A drill chuck's thrust bearing needs its fixed race, which passes 5,400 N from a ring of balls to a flat steel flange while the chuck is tightened by hand. Taking the flange's face as zero, the race lies on a 33 mm flange around a 25.6 mm spigot that is 3 mm high with a 2.1 mm root radius, after passing over a 23.9 mm barrel; thirty-six 2.5 mm balls run on a 30 mm circle with centres 2 mm up, and the opposite race has a 28 mm hole, a plate that starts 3.25 mm up, and an outer skirt that comes down to 1.5 mm. It runs in light grease, and 200,000 are needed a year.

Each ball presses with 5,400 / 36 = 150 N on a tiny spot, so the track must be hard and well backed. C45 strip, 0.75 mm thick, is stamped to a washer, its bore is turned up into a collar, and the piece is hardened right through and ground in the track.

- The track's radius is 1.35 mm, just over the ball's 1.25 mm, so the balls roll without wedging.
- Outside, the bend has a radius of 2.1 mm and lies in the spigot's root, which backs the track.
- The bore is 25.83 mm, 0.25 mm loose on the spigot, so the race can centre itself on the balls.
- The collar rises to 2.5 mm, half a millimetre past the balls' centres. That keeps them from rolling inward and leaves 0.75 mm to the opposite plate.
- The flat part runs out to 33 mm, the full width of the flange.

The part in build123d (millimetres):

```python
"""Inner race, drawn at its place in the chuck: the flange's face is at z = 22 (FLANGE_Z), not zero, and the balls lie on the +z side."""

from build123d import *

NUT_Z = 26
BALL_D = 2.5
BALL_CIRCLE = 30
RACE_T, TRACK_R, CONTACT_ANGLE = 0.75, 1.35, 80
RACE_SKIRT = 0.5
BALL_SINK = Vector(TRACK_R - BALL_D / 2, 0, 0).rotate(Axis.Y, -CONTACT_ANGLE)  # from a ball's centre to the inner track's
BALL_Z = NUT_Z - RACE_T - TRACK_R + BALL_SINK.Z
FLANGE_Z = 2 * BALL_Z - NUT_Z
RACE_BORE_R = BALL_CIRCLE / 2 + BALL_SINK.X - TRACK_R - RACE_T
FLANGE_D = 33


def section(*corners):
    """A half section from its corners: (r, z), or (r, z, blend radius)."""
    with BuildSketch(Plane.XZ) as sketch:
        with BuildLine():
            Polyline([corner[:2] for corner in corners], close=True)
        make_face()
        for r, z, blend in (corner for corner in corners if len(corner) == 3):
            fillet(sketch.vertices().sort_by_distance((r, z, 0))[0], blend)
    return sketch.sketch


r, top = RACE_BORE_R + RACE_T, BALL_Z + RACE_SKIRT
with BuildPart() as race:
    revolve(section((RACE_BORE_R, top), (RACE_BORE_R, FLANGE_Z, TRACK_R + RACE_T), (FLANGE_D / 2, FLANGE_Z),
                    (FLANGE_D / 2, FLANGE_Z + RACE_T), (r, FLANGE_Z + RACE_T, TRACK_R), (r, top)), Axis.Z)

result = race.part
```
